- It turns a toy robot's arm from the swing of its leg, 400,000 a year.
- Datum: the shoulder axis, with x counted outward from the robot's centre line.
- Input: a 2 mm steel pin parallel to the axis. It swings ±10° on a 31 radius about a hip 45.5 below the shoulder. Free room for a lever on the pin: x 22 to 28.5.
- Wanted: about ±20° at the arm.
- Torso: two split bearings that close round the part. One is 7.75 across at x 21.6, the other 9.25 across from x 29.8 to 31.45.
- Arm: two split seats, 9.15 across, at x 31.7 to 33.2 and x 40.6. Between them, at x 37, a 10.6 seat squeezes an O-ring (8 x 1.5) that lets a forced arm slip.
- A 70 N sideways pull acts on the hand, 40.5 below the axis. Neither arm nor part may come out.

First the ratio. At mid-stroke the pin is 45.5 - 31 = 14.5 mm below the shoulder; at 10° it is 5.4 mm to the side and 15.0 mm below, which turns the lever by 20°. Its distance grows to 15.9 mm, so it needs a slot: 2.2 mm wide, open at the bottom of an arm that ends 18 mm down. The flared mouth helps the pin in.

Acetal slides well on steel and on ABS, and moulds in one piece. The shaft is 9 mm across, and 7.5 mm in the inner bearing, with a 5 mm bore that tapers for the core. The pull puts 2,835 N·mm into it; divided by 66 mm³ that is 43 MPa, against a yield of about 65.

All bearings are split, so the shaft can have shoulders wherever they help. An 11 mm collar behind the torso's outer bearing keeps it in the body, and an 11.4 mm flange inside the arm keeps the arm on. The O-ring has an 8.2 mm groove, which gives it 20% squeeze.

The part in build123d (millimetres):

```python
"""Shoulder lever. A hollow shaft in two bearings of the torso and two seats of the arm, which squeezes a friction ring on it; the slot takes the leg's pin"""

import math
from build123d import *

CUT = Mode.SUBTRACT
XY = Plane.XY
YZ = Plane.YZ


def both(half):
    """A closed outline from its right half, bottom to top."""
    return half + [(-p[0], *p[1:]) for p in reversed(half) if p[0]]


def rect(u0, u1, v0, v1, r=0):
    return [(u0, v0, r), (u1, v0, r), (u1, v1, r), (u0, v1, r)]


def tan(angle):
    return math.tan(math.radians(angle))


SHOULDER_Z = 124.5
HIP_Z = 79
PIN_RISE = 31
DRAFT = 0.6
PIN_RUNS = 2.2
LEAD_IN = 0.4
SHOULDER_RIB = (29.8, 31.45)
JOURNAL_D = 9
THRUST_D = 11
STUB_D = 7.5
RING_X = 37
RING_GROOVE_D = 8.2
LEVER_X = (25.5, 28.2)
HUB_ENDS = (20.5, 42)
HUB_FLANGE = (11.4, 33.45, 34.7)
HUB_BORE = 5


def outline(points, grow=0):
    """A flat face through corners (u, v, radius), grown all round."""
    corners = [(Vector(p[0], p[1]), p[2] if len(p) > 2 else 0) for p in points]
    if sum(a.cross(b).Z for (a, _), (b, _) in zip(corners, corners[1:] + corners[:1])) < 0:
        corners.reverse()
    bends = []
    for k, (p, r) in enumerate(corners):
        a, b = (p - corners[k - 1][0]).normalized(), (corners[(k + 1) % len(corners)][0] - p).normalized()
        half = math.atan2(a.cross(b).Z, a.dot(b)) / 2
        out = Vector((a + b).Y, -(a + b).X).normalized()
        p, r = p + out * grow / math.cos(half), max(r + math.copysign(1, half) * grow, 0) if r else 0
        reach = r * abs(math.tan(half))
        bends.append((p - a * reach, p - out * math.copysign(r / math.cos(half) - r, half), p + b * reach))
    edges = []
    for (start, middle, end), following in zip(bends, bends[1:] + bends[:1]):
        if (end - start).length > 1e-4:
            edges.append(Edge.make_three_point_arc(start, middle, end))
        if (following[0] - end).length > 1e-4:
            edges.append(Edge.make_line(end, following[0]))
    return Face(Wire(edges))


def prism(plane, points, start, end, draft=0, grow=0):
    """An outline extruded from depth start to depth end; it widens on the way by draft."""
    if draft > 0:
        start, end, grow = end, start, grow + abs(end - start) * tan(draft)
    way, length = math.copysign(1, end - start), abs(end - start)
    face = outline([(way * p[0], *p[1:]) for p in points], grow)
    solid = Solid.extrude_taper(face, (0, 0, length), abs(draft)) if draft else Solid.extrude(face, (0, 0, length))
    return Plane(plane.origin + plane.z_dir * start, plane.x_dir * way, plane.z_dir * way) * solid


(start, end), (inner, outer), (flange_d, near, far) = HUB_ENDS, LEVER_X, HUB_FLANGE
r, stub, groove, thrust = JOURNAL_D / 2, STUB_D / 2, RING_GROOVE_D / 2, SHOULDER_RIB[0] - 0.3
slot, tip, half = HIP_Z + PIN_RISE + 1.4 - SHOULDER_Z, -18, PIN_RUNS / 2
with BuildPart() as lever:
    revolve(XY * outline([(start, HUB_BORE / 2), (start, stub - LEAD_IN), (start + LEAD_IN, stub), (inner - 0.4, stub), (inner - 0.2, THRUST_D / 2), (thrust - 0.05, THRUST_D / 2), (thrust, r),
                          (near, r), (near + 0.05, flange_d / 2), (far - 0.1, flange_d / 2), (far, r), (RING_X - 1.1, r), (RING_X - 0.8, groove), (RING_X + 0.8, groove), (RING_X + 1.1, r),
                          (end - LEAD_IN, r), (end, r - LEAD_IN), (end, HUB_BORE / 2 - (end - start) * tan(DRAFT))]), Axis.X)
    add(prism(XY, rect(inner, outer, -3.6, 3.6), -4, tip, -DRAFT))
    add(prism(YZ, both([(half + 0.9, tip - 0.1), (half + 0.05, tip + 0.8), (half, slot, 1)]), inner - 1, outer + 1), mode=CUT)

result = lever.part
```
